- Three jobs at the rear of a small robot joint's motor: drive the brake disc, carry the motor's code ring and hold the cable tube's bearing.
- Datum: z = 0 at the joint's output face, z to the rear.
- Shaft: 15.98 mm with one flat 7.5 mm from the axis, ending at z = 84.6. A shallow groove for fixing lies at z = 81.25 to 83.75.
- Shaft bearing ends at z = 65; only its inner ring, up to 19.9 mm across, may be touched.
- Brake: 22 mm bore up to z = 80. Its disc, at z = 75.5 to 77.9, slides on two flats; its hole is 20.7 mm round and 19.1 mm across flats. 0.32 N m.
- Code ring: 20 × 28 × 1.5 mm, rear face at z = 89; the sensor is 0.5 mm behind.
- Tube bearing: 12 × 18 × 4 mm at z = 85 to 89, outer ring turning.
- 3,000 rpm; removable with hand tools; 3,000 a year.

The brake disc bears on this part through two flats, and three seats must run true at 3,000 rpm. I turn it in one piece from C45, mill the flats, broach the keyed bore and blacken it.

- The sleeve is 20.5 mm round and 19 mm across its flats, so the disc slides freely. It clears the brake's bore by 0.75 mm.
- Toward the shaft bearing the sleeve tapers to 18.8 mm, so it backs the inner ring alone.
- A 28 mm collar behind the brake gives the code ring a face at z = 87.5 and a 19.94 mm pilot. It also gives depth for two M2.5 set screws.
- The screws stand at 135° and 225° from the flat and push the hub's flat against the shaft's. The flat carries the torque; the screws only hold the hub in place.
- The tube bearing presses into a 17.99 mm seat inside the ring's pilot. That leaves a wall of about 1 mm. The thinnest place is the 0.75 mm between the set screws' threads and the collar's front face.

The model, in CadQuery:

```python
"""Small brake hub."""

import cadquery as cq

GAP = 0.5  # between links that turn on each other
BOND = 0.06  # off the diameter of a glued seat
CENTRING = 0.02
BEARING_GRIP = 0.01
EDGE_BREAK = 0.3
APPROACH = 0.2  # holes start clear of their face
PILOT_LEN = 2
READ_GAP = 0.5
HUB_SCREWS_AT = (135, 225)
BEARINGS = {6803: (17, 26, 5, 19.9), 6701: (12, 18, 4, 14)}  # bore, outside, width, and where the rings part

gear_len = 30
rear_wall_t = 7
stack = 13
seal = (17, 23, 3)
flat = 7.5
hub_screw = (2.5, 6)
sleeve_d, sleeve_af = 20.5, 19
hub_t = 7
ring_d, ring_bore, ring_t = 28, 20, 1.5
head_t = 1.5
pillar_len = 24
bearing, tube_bearing = BEARINGS[6803], BEARINGS[6701]

seal_z = gear_len + PILOT_LEN
front_bearing_z = seal_z + seal[2] + 1
stack_z = front_bearing_z + bearing[2] + 1
rear_bearing_z = stack_z + stack + bearing[2]
hub_z = rear_bearing_z + bearing[2]
brake_z = rear_bearing_z + rear_wall_t
board_z = brake_z + pillar_len
motor_ring_z = board_z - head_t - READ_GAP - ring_t
tube_bearing_z = motor_ring_z + ring_t - tube_bearing[2]
hub_screw_z = motor_ring_z - hub_t + hub_screw[0] - GAP
shaft_end_d = bearing[0] - 1


def brake_hub_blank():
    """As turned, before its keyed bore is broached. Its nose backs the rear bearing's inner ring; the cable tube's bearing sits in its other end."""
    bore, sleeve, collar_z, end = flat - GAP / 2, sleeve_d / 2, motor_ring_z - hub_t, motor_ring_z + ring_t
    pilot, seat, nose = (ring_bore - BOND) / 2, (tube_bearing[1] - BEARING_GRIP) / 2, sleeve_af / 2 - 0.1
    ring = ring_d / 2
    return (
        cq.Workplane("XZ")
        .polyline([
            (bore, hub_z), (nose, hub_z), (sleeve, brake_z), (sleeve, collar_z),
            (ring - EDGE_BREAK, collar_z), (ring, collar_z + EDGE_BREAK),
            (ring, motor_ring_z - EDGE_BREAK), (ring - EDGE_BREAK, motor_ring_z),
            (pilot, motor_ring_z),
            (pilot, end - EDGE_BREAK), (pilot - EDGE_BREAK, end),
            (seat + EDGE_BREAK, end), (seat, end - EDGE_BREAK),
            (seat, tube_bearing_z), (bore, tube_bearing_z),
        ])
        .close()
        .revolve(360, (0, 0, 0), (0, 1, 0))
    )


def keyed_bore(d, flat, start, end):
    """A bore with one flat, for a shaft whose own flat lies so far from the axis."""
    key = cq.Workplane("XY", origin=(flat + CENTRING, 0, start)).box(2, d, end - start, centered=(False, True, False))
    return cq.Workplane("XY", origin=(0, 0, start)).circle(d / 2).extrude(end - start).cut(key)


# flats that drive the brake disc
flats = (
    cq.Workplane("XY", origin=(0, 0, motor_ring_z - hub_t - 1 - pillar_len))
    .pushPoints([(0, sleeve_af / 2 + 1.5), (0, -sleeve_af / 2 - 1.5)])
    .box(sleeve_d, 3, pillar_len, centered=(True, True, False))
)

hub = brake_hub_blank().cut(flats).cut(keyed_bore(shaft_end_d, flat, hub_z, tube_bearing_z))

screw_hole = (
    cq.Workplane("YZ", origin=(flat, 0, hub_screw_z))
    .circle(hub_screw[0] / 2)
    .extrude(ring_d / 2 - flat + APPROACH)
)
for at in HUB_SCREWS_AT:
    hub = hub.cut(screw_hole.rotate((0, 0, 0), (0, 0, 1), at))

result = hub
```
